Four quadcopter arms meet between two flat plates. Two screws hold each arm, but their clearance lets it swivel. A part in the middle must set the arms' angle.

- Datum: the frame's middle, x forward. Arm axes lie at 56.2° to x and pass through (±10.4, ±7) mm.
- Each arm ends in a tongue 10.4 mm wide with a 112° point. The flanks meet at (±6.8, ±1.7), and the point is rounded to 3 mm radius. The two corners where the flanks meet the tongue's sides are rounded to 2 mm.
- The plates are 5.5 mm apart, held so by the arms. They must clamp the arms and not this part.
- Arms slide in and out along their own axes, by hand, and are pushed inward while their screws are tightened.
- 5,000 a year.

A tight fork would hold the angle but could crack when an arm is forced in. So the four forks are 10.5 mm wide, a hand fit on the 10.4 mm tongues, and the vee at the bottom does the locating. Its flanks match the tongue's point, and an arm pushed home bears on both.

The vee's corners have a 2 mm radius against the point's 3 mm, so the flanks touch before the tip does. The fork mouths are rounded 0.5 mm as a lead-in.

Thickness is 5 mm. That leaves 0.5 mm free between the plates, and the clamp load stays in the arms.

The inner flanks of neighbouring front forks run parallel to the centre line, with an even web of about 3.4 mm between them. The rear is the same. The part is routed from phenolic laminate, with a finishing pass to size the forks.

The part in build123d (millimetres):

```python
"""Arm key."""

import math
from collections import namedtuple
from build123d import *

Hub = namedtuple("Hub", "x y r")
KEY_T = 5
ARM_ANGLE = 56.2
INNER_SCREW = (10.4, 7)
MOTOR_AT = 100.8
CENTRE_NOTCH = 14.5  # the two notches, between the front arms and between the rear arms


def on_arm(along):
    """The point of the front left arm's centre line that lies so far from its inner screw."""
    return tuple(Vector(INNER_SCREW) + Vector(along, 0).rotate(Axis.Z, ARM_ANGLE))[:2]


MOTOR = on_arm(MOTOR_AT)
ROOT_W, ROOT_NECK, ROOT_HEEL, ROOT_TIP = 10.4, -95.2, -103.7, -107.2  # a tongue with two flats from neck to heel, and a point to stop on
KEY_PRONG, KEY_FLANK = (17.7, 4.4), (7, 13.5)
KEY_PLAY, KEY_MOUTH_R, KEY_CORNER_R = 0.1, 0.5, 2  # a fork is so much wider than a tongue; its lead-in; its corners, which clear the point
FORK_W = ROOT_W + KEY_PLAY
FORK_HEEL = ROOT_TIP + (ROOT_HEEL - ROOT_TIP) * FORK_W / ROOT_W
FORK_EDGE = [(ROOT_NECK, FORK_W / 2, 0), (FORK_HEEL, FORK_W / 2, KEY_CORNER_R), (ROOT_TIP, 0, KEY_CORNER_R)]
KEY_EDGE = [
    (CENTRE_NOTCH, 0, 2.5), (*KEY_PRONG, 0.8), (*KEY_FLANK, 1),
    (-KEY_FLANK[0], KEY_FLANK[1], 1), (-KEY_PRONG[0], KEY_PRONG[1], 0.8), (-CENTRE_NOTCH, 0, 2.5),
]


def flipped(node):
    """A corner or hub on the other side of the x axis."""
    x, y, r = node
    return Hub(x, -y, r) if isinstance(node, Hub) else (x, -y, r)


def whole(half):
    """The closed, symmetric outline of a left half that runs from front to rear."""
    return half + [flipped(node) for node in reversed(half) if node[1]]


def pair(*points):
    return [(x, side * y) for x, y in points for side in (1, -1)]


def four(point):
    return pair(point, (-point[0], point[1]))


def outline(nodes):
    """The face inside counter-clockwise nodes: straight runs, tangent to each hub and rounded at each corner."""
    centres = [Vector(x, y) for x, y, _ in nodes]
    wraps = [node.r if isinstance(node, Hub) else 0 for node in nodes]
    ways = []
    for i in range(len(nodes)):
        span = centres[i] - centres[i - 1]
        ways.append(span.normalized().rotate(Axis.Z, -math.degrees(math.asin((wraps[i] - wraps[i - 1]) / span.length))))
    bends = []
    for node, centre, wrap, come, go in zip(nodes, centres, wraps, ways, ways[1:] + ways[:1]):
        if wrap:
            ends = [centre + Vector(way.Y, -way.X) * wrap for way in (come, go)]
        else:
            trim = node[2] * math.tan(math.radians(come.get_angle(go)) / 2)
            ends = [centre - come * trim, centre + go * trim]
        bends.append((*ends, come))
    edges = []
    for (_, last, _), (start, end, come) in zip(bends[-1:] + bends, bends):
        assert (start - last).dot(come) > 0, f"the radii near {start} overlap"
        edges.append(Edge.make_line(last, start))
        if (end - start).length > 1e-6:
            edges.append(Edge.make_tangent_arc(start, come, end))
    return Face(Wire(edges))


def arm_places(z):
    """The four motor axes at height z, each with +x along its arm."""
    angles = (ARM_ANGLE, -ARM_ANGLE, 180 - ARM_ANGLE, 180 + ARM_ANGLE)
    return [Location((x, y, z), (0, 0, angle)) for (x, y), angle in zip(four(MOTOR), angles)]


blank, fork = outline(whole(KEY_EDGE)), outline(whole(FORK_EDGE))
with BuildPart() as key:
    with BuildSketch() as cross:
        add(blank)
        with Locations(*arm_places(0)):
            add(fork, mode=Mode.SUBTRACT)
        mouths = [v for v in cross.vertices() if v.distance_to(blank.outer_wire()) < 1e-4 and all(v.distance_to(c) > 1e-4 for c in blank.vertices())]
        fillet(mouths, KEY_MOUTH_R)
    extrude(amount=KEY_T)

result = key.part
```
